Two pawls and a small rubber band work against a ratchet on the face of a toy's drive gear, and a cover must shut them in. The cover turns with the gear on a 19 mm journal. It is held by two sprung plastic studs, parallel to the axis and 22 mm from it on opposite sides. Each stud ends in a stem 3.6 mm in diameter, with a shoulder behind the cover and barbs that catch in front of a plate up to 3.2 mm thick. Pawls and band reach 27 mm from the axis at the studs. When a tooth lifts the pawls, they reach 24.4 mm at 40 and at 70 degrees from each stud, anticlockwise as seen from outside the cover, and 23.8 mm midway between. Other turning pieces pass 29 mm from the axis at the same level. Each pawl pushes its stud sideways with about 13 N at worst. The toy is used indoors, and 20,000 covers are needed yearly.

A flat cover is enough, since the studs' shoulders already set the gap for the pawls. MDF of 3 mm suits the barbs' grip of 3.2 mm, and the laser cuts outline and holes together.

The centre hole is 19.4 mm, which gives 0.4 mm of play on the journal. Two holes of 3.8 mm take the stems. The nearest edge is 3.1 mm away, so the 13 N sideways push meets solid board: 13 / (3.6 x 3) = 1.2 MPa of bearing pressure.

The outline is the same after half a turn, because there are two pawls facing opposite ways, and the cover fits in either of two positions. Turned over it would go on the studs too, but leave the lifted pawls bare by about 4 mm, so the instructions must show which face lies outside. It bulges where pawls and band move and is cut back elsewhere. Over the lifted pawls its edge comes in to 24.0 mm, 55 degrees from the stud, and covers the band there by only 24.0 - 23.8 = 0.2 mm. Its farthest point is about 27 mm from the axis, which leaves about 2 mm to the pieces that pass outside.

CAD program (CadQuery, mm):

```python
"""Guard: the cover over the pawls. The origin lies on the gear's axis, in the outer face; the pawls lie toward +z."""

import cadquery as cq

THIN = 3
FIT = 0.2  # a hole over the stem in it
HOLE_D = 19.4  # turns on the journal
PAWL_AT = 22
GUARD_HALF = [(5.5, -25.5, 3), (20.5, -15, 14), (28, 1, 5), (22, 9, 20)]  # covers the band, also when the pawls are lifted
STUD_STEM_D = 3.6


def outline(corners, thickness):
    """A plate through corners (x, y, radius), rounded at each."""
    plate = cq.Workplane("XY").polyline([corner[:2] for corner in corners]).close().extrude(thickness)
    for x, y, radius in corners:
        plate = plate.edges("|Z").edges(cq.selectors.NearestToPointSelector((x, y, thickness / 2))).fillet(radius)
    return plate


# Outline, journal hole and the two stems' holes
guard = outline(GUARD_HALF + [(-x, -y, radius) for x, y, radius in GUARD_HALF], THIN)
guard = (
    guard.faces(">Z")
    .workplane(origin=(0, 0, 0))
    .hole(HOLE_D)
    .faces(">Z")
    .workplane(origin=(0, 0, 0))
    .polarArray(PAWL_AT, 0, 360, 2)
    .hole(STUD_STEM_D + FIT)
)

result = guard
```
